The yoke carries a robot's tool drive and bends round the wrist neck. Origin: where the bend axis (y) crosses the tool's roll axis (x, tool toward −x). All in mm.

1. Bend reducer: seat y 75, pilot 140, twelve M6 on 156.
2. Roll reducer: seat x −108, pilot 100, twelve M5 on 133, at 30, 45 and 60° in each quadrant. Its flange, x −108 to −125, is 146 round with flats 130 apart across y and z.
3. Two shaft cartridges along y, at x 0 and −70: 35 across, 60 flanges seated at y −62, four M4 on 48. The first reaches on into the neck's bearing.
4. Their spur gears: 74 across, y −74 to −86, under a flat cover made to suit. A bevel pair, 32 across, links the second shaft to the roll reducer.
5. Neck: radius 44 from y −44 to 24, then 63 to y 40. It leaves toward +x, radius 34. Bend ±125°.
6. 640 N m peak about y. Greased, watertight.
7. Light: it hangs 2 m from the shoulder. 150 a year.
8. Zeroing gauge: reamed holes for 6 mm pins, one along z at x 10, y 62, from the ring's +z side in to z 79, and one along x at y 58, z 58, 8 deep from x −108.

Weight this far out costs shoulder torque, so the yoke is aluminium A356. Sand cores form its hollows at 150 a year without a metal die, and three sides are then milled and bored.

Two cheeks hold the neck between them. A 25 mm thick ring takes the bend reducer, and an oval box, y −92 to −50, holds the spur gears with 3 mm round their tips. A 15 mm end plate joins the cheeks and gives the roll reducer's M5 screws 13 mm of thread.

The side toward +x stays open for the neck. A nose behind the end plate carries the second cartridge and ends 3.5 mm from the neck's 44 mm radius. A hollow 135 mm across cuts the nose's end back to y 19.5, which leaves 4.5 mm to the neck's wider part. At 125° of bend, though, a plain round nose would pass the neck's 34 mm radius by only 0.8 mm (70 × sin 125° − 22.5 − 34). Both faces would be as cast, and sand castings stray by more, so they could strike. Each flank of the nose therefore has a milled flat, parallel to the neck at full bend and 21 mm from the second cartridge's axis, from y −12 to the nose's end. That opens the gap to 2.3 mm and leaves 3.5 mm of wall round the bore. Below y −12 the neck's own curve leaves 3 mm. The flats take one more set-up, through the open side, with the yoke turned 35° each way. Beside the neck the first cartridge's boss ends at y −45, 1 mm off; that face is machined, so the small gap holds.

M6 ports let grease in and out of the gear rooms.

The part in FreeCAD (millimetres):

```python
"""Wrist yoke."""

import math
import FreeCAD as App
import Part
from FreeCAD import Vector

PITCH = {3: 0.5, 4: 0.7, 5: 0.8, 6: 1, 8: 1.25, 10: 1.5, 12: 1.75, 16: 2, 20: 2.5}


def point(axis, at, level):
    u, v = at
    return Vector(*{"x": (level, u, v), "y": (u, level, v), "z": (u, v, level)}[axis])


def polar(radius, angle, centre=(0, 0)):
    return centre[0] + radius * math.cos(math.radians(angle)), centre[1] + radius * math.sin(math.radians(angle))


def ring(diameter, count, first=0, centre=(0, 0)):
    return [polar(diameter / 2, first + 360 * k / count, centre) for k in range(count)]


def rect(u0, u1, v0, v1, radius=0):
    return [(u0, v0, radius), (u1, v0, radius), (u1, v1, radius), (u0, v1, radius)]


def square(centre, side, radius=0):
    return rect(centre[0] - side / 2, centre[0] + side / 2, centre[1] - side / 2, centre[1] + side / 2, radius)


def tapped(screws, to=None):
    """The tapped holes (axis, places, diameter, start, end) for a set of screws (axis, places, m, length, head, face):
    their heads bear at one level, and the tapped piece begins at another."""
    axis, places, m, length, head, face = screws
    way = 1 if face > head else -1
    end = head + way * (length + math.ceil(1.5 * PITCH[m]))
    return axis, places, m, face, end if to is None else to


def lid_screws(axis, places, face, way, m=5, thin=False):
    """A thin lid keeps its gasket squeezed only where the screws stand under 60 apart."""
    return axis, places, m, 12 if thin else 16, face + way * (GASKET + (SHEET if thin else THICK_SHEET)), face


CENTRE = (0, 0)
SHEET = 3.04
THICK_SHEET = 6.35
RUBBER_SHEET, SQUEEZED = 1, 0.8  # gaskets are drawn free; they sit at this share of their thickness
GASKET = RUBBER_SHEET * SQUEEZED
LEAD_IN = 0.5
WRIST_SPUR_MODULE, WRIST_SPUR_COUNT = 2, 35
SIDE_SHAFT_AT = (-WRIST_SPUR_MODULE * WRIST_SPUR_COUNT, 0)
J5_SEAT = 75
J5_PILOT = 140
J6_SEAT = -108
J6_PILOT = 100
J6_CASE_FLATS = 130
J5_CASE_SCREWS = ("y", ring(156, 12), 6, 30, 91, J5_SEAT)
J6_CASE_SCREWS = ("x", [p for first in (30, 45, 60) for p in ring(133, 4, first)], 5, 30, -125, J6_SEAT)
BEARING_6807 = (35, 47, 7)
NECK_HEAD_SIDE = -44
YOKE_PLATE, YOKE_PLATE_BACK = rect(-58, 72, -69, 69, 8), -93
YOKE_RING, YOKE_RING_SPAN = [(0, 0, 87), (-106, 219, -150), (-106, 67, 2), (-106, -67, 2), (-106, -219, -150)], (50, J5_SEAT)
YOKE_OVAL, YOKE_OVAL_SPAN = [(0, 0, 56), (*SIDE_SHAFT_AT, 52)], (-92, -50)
YOKE_NOSE = [(*SIDE_SHAFT_AT, 22.5), (-94, 58, 4), (-94, -58, 4)]
# Milled on each flank of the nose, along the neck at full bend: 2.3 off it, where the round nose would keep only 0.8
FULL_BEND, NOSE_FLAT, NOSE_FLAT_START = 125, rect(21, 27, -30, 30), -12
YOKE_BOSS_D, YOKE_BOSS_FACE = 70, NECK_HEAD_SIDE - 1  # both faces of this gap are machined
NECK_SWING = (135, 19.5)  # the yoke's nose keeps 4.5 off the neck's cast flange
YOKE_POCKET, YOKE_POCKET_FLOOR, CARTRIDGE_LAND = [(0, 0, 40), (*SIDE_SHAFT_AT, 40)], -71.5, -62
CARTRIDGE_D = BEARING_6807[0]
# Machined bores: axis, place, diameter, mouth, floor, and whether it is a fit
YOKE_SEATS = [("y", CENTRE, J5_PILOT, J5_SEAT, YOKE_RING_SPAN[0], True), ("x", CENTRE, J6_PILOT, J6_SEAT, -102, True),
              ("x", CENTRE, 36, -102, -74, False),
              *(("y", at, 64, YOKE_POCKET_FLOOR, CARTRIDGE_LAND, False) for at in (CENTRE, SIDE_SHAFT_AT)),
              ("y", CENTRE, CARTRIDGE_D, CARTRIDGE_LAND, YOKE_BOSS_FACE, True), ("y", SIDE_SHAFT_AT, CARTRIDGE_D, CARTRIDGE_LAND, -4, True)]
WRIST_COVER_SCREWS = lid_screws("y", [*(polar(48, a) for a in range(-90, 91, 45)), (-35, 47), (-35, -47),
                                      *(polar(46, a, SIDE_SHAFT_AT) for a in range(90, 271, 45))], YOKE_OVAL_SPAN[0], -1, 4, thin=True)
CARTRIDGE_SCREWS = ("y", [p for at in (CENTRE, SIDE_SHAFT_AT) for p in ring(48, 4, 45, at)], 4, 12, -67, CARTRIDGE_LAND)
SPUR_GREASE_PORTS = [("z", (SIDE_SHAFT_AT[0] / 4, -81), side * 55.3, side * 38) for side in (1, -1)]
J6_GREASE_INLET = ("z", (-98, 0), 65, 16)
ZERO_HOLE = (6, 8)


def zero_hole(axis, at, mouth):
    return axis, [at], ZERO_HOLE[0], mouth, mouth - math.copysign(ZERO_HOLE[1], mouth)


J5_ZERO = zero_hole("z", (10, 62), 87)
J6_ZERO = zero_hole("x", (58, 58), J6_SEAT)


def grease_ports(*ports):
    return [holes for axis, at, mouth, end in ports
            for holes in ((axis, [at], 4.5, mouth, end), (axis, [at], 6, mouth, mouth + math.copysign(8, end - mouth)))]


YOKE_HOLES = [tapped(J5_CASE_SCREWS), tapped(J6_CASE_SCREWS, YOKE_PLATE_BACK), tapped(WRIST_COVER_SCREWS), tapped(CARTRIDGE_SCREWS),
              *grease_ports(J6_GREASE_INLET, *SPUR_GREASE_PORTS), J5_ZERO, J6_ZERO]


def across(axis, level):
    """The placement of a sketch square to an axis."""
    turn = {"x": App.Rotation(Vector(1, 1, 1), 120), "y": App.Rotation(Vector(1, 0, 0), 90), "z": App.Rotation()}[axis]
    return App.Placement(point(axis, CENTRE, level), turn)


def closed(arcs):
    """A face from arcs (start, middle, end) and sharp corners, joined by lines."""
    edges = []
    for arc, following in zip(arcs, arcs[1:] + arcs[:1]):
        if len(arc) == 3:
            edges.append(Part.Arc(*arc).toShape())
        if (following[0] - arc[-1]).Length > 1e-6:
            edges.append(Part.LineSegment(arc[-1], following[0]).toShape())
    return Part.Face(Part.Wire(edges))


def outline(corners):
    """A polygon with rounded corners."""
    spots = [Vector(u, v, 0) for u, v, radius in corners]
    arcs = []
    for k, spot in enumerate(spots):
        radius = corners[k][2]
        if radius:
            back, ahead = (spots[k - 1] - spot).normalize(), (spots[(k + 1) % len(spots)] - spot).normalize()
            half, middle = math.acos(back.dot(ahead)) / 2, (back + ahead).normalize()
            leg = radius / math.tan(half)
            arcs.append((spot + back * leg, spot + middle * (radius / math.sin(half) - radius), spot + ahead * leg))
        else:
            arcs.append((spot,))
    return closed(arcs)


def chain(circles):
    """Circles joined by their tangents; a negative radius is a hollow."""
    normals = [math.degrees(math.atan2(b[1] - a[1], b[0] - a[0]) - math.acos((a[2] - b[2]) / math.dist(a[:2], b[:2])))
               for a, b in zip(circles, circles[1:] + circles[:1])]
    arcs = []
    for k, (u, v, r) in enumerate(circles):
        sweep = (normals[k] - normals[k - 1]) % 360 - (360 if r < 0 else 0)
        arcs.append(tuple(Vector(*polar(r, normals[k - 1] + sweep * share, (u, v)), 0) for share in (0, 0.5, 1)))
    return closed(arcs)


def disc(d):
    return Part.Face(Part.Wire([Part.makeCircle(d / 2)]))


def prism(sketch, axis, start, end, edges=(0, 0)):
    """A sketch extruded between two levels, with radii on the two rims."""
    solid = sketch.transformed(across(axis, start).toMatrix()).extrude(point(axis, CENTRE, end - start))
    for level, radius in zip((start, end), edges):
        if radius:
            rim = [e for e in solid.Edges if abs(e.CenterOfMass.dot(point(axis, CENTRE, 1)) - level) < 1e-4]
            solid = solid.makeFillet(radius, rim)
    return solid


def drill(part, sets):
    """Cuts sets of holes; threads are plain at their major diameter."""
    return part.cut([Part.makeCylinder(d / 2, abs(end - start), point(axis, at, start), point(axis, CENTRE, end - start))
                     for axis, places, d, start, end in sets for at in places])


def bore(part, seats):
    """Cuts machined bores from their mouths to their floors. A fit has a lead-in chamfer."""
    tools = []
    for axis, at, d, mouth, floor, fit in seats:
        r, way = d / 2, point(axis, CENTRE, math.copysign(1, floor - mouth))
        if fit:
            tools.append(Part.makeCone(r + LEAD_IN, r, LEAD_IN, point(axis, at, mouth), way))
            mouth += math.copysign(LEAD_IN, floor - mouth)
        tools.append(Part.makeCylinder(r, abs(floor - mouth), point(axis, at, mouth), way))
    return part.cut(tools).removeSplitter()


def wrist_yoke_casting():
    part = prism(outline(YOKE_PLATE), "x", J6_SEAT, YOKE_PLATE_BACK, (0, 4))
    for pad in (
        prism(chain(YOKE_RING), "y", *YOKE_RING_SPAN, (1.5, 0)),
        prism(chain(YOKE_OVAL), "y", *YOKE_OVAL_SPAN, (0, 8)),
        prism(disc(YOKE_BOSS_D), "y", YOKE_OVAL_SPAN[1], YOKE_BOSS_FACE, (0, 2)),
        prism(chain(YOKE_NOSE), "y", -54, 22, (0, 3)),
    ):
        part = part.fuse(pad).removeSplitter()
    for pocket in (
        prism(disc(NECK_SWING[0]), "y", NECK_SWING[1], 30),
        prism(outline(rect(-103, -85, -6, 6, 3)), "z", J6_GREASE_INLET[2], 80),  # a flat for the plug
        prism(outline(square(CENTRE, J6_CASE_FLATS + 2)), "x", J6_SEAT, -130),
        prism(chain(YOKE_POCKET), "y", YOKE_OVAL_SPAN[0], YOKE_POCKET_FLOOR, (0, 3)),
    ):
        part = part.cut(pocket).removeSplitter()
    return part


part = wrist_yoke_casting()
for side in (1, -1):
    flat = outline(NOSE_FLAT).rotated(Vector(0, 0, 0), Vector(0, 0, 1), side * (FULL_BEND - 90))
    flat = flat.translated(Vector(*SIDE_SHAFT_AT, 0))
    part = part.cut(prism(flat, "y", NOSE_FLAT_START, 30)).removeSplitter()
part = bore(part, YOKE_SEATS)
part = drill(part, YOKE_HOLES)

result = part
Part.show(result)
```
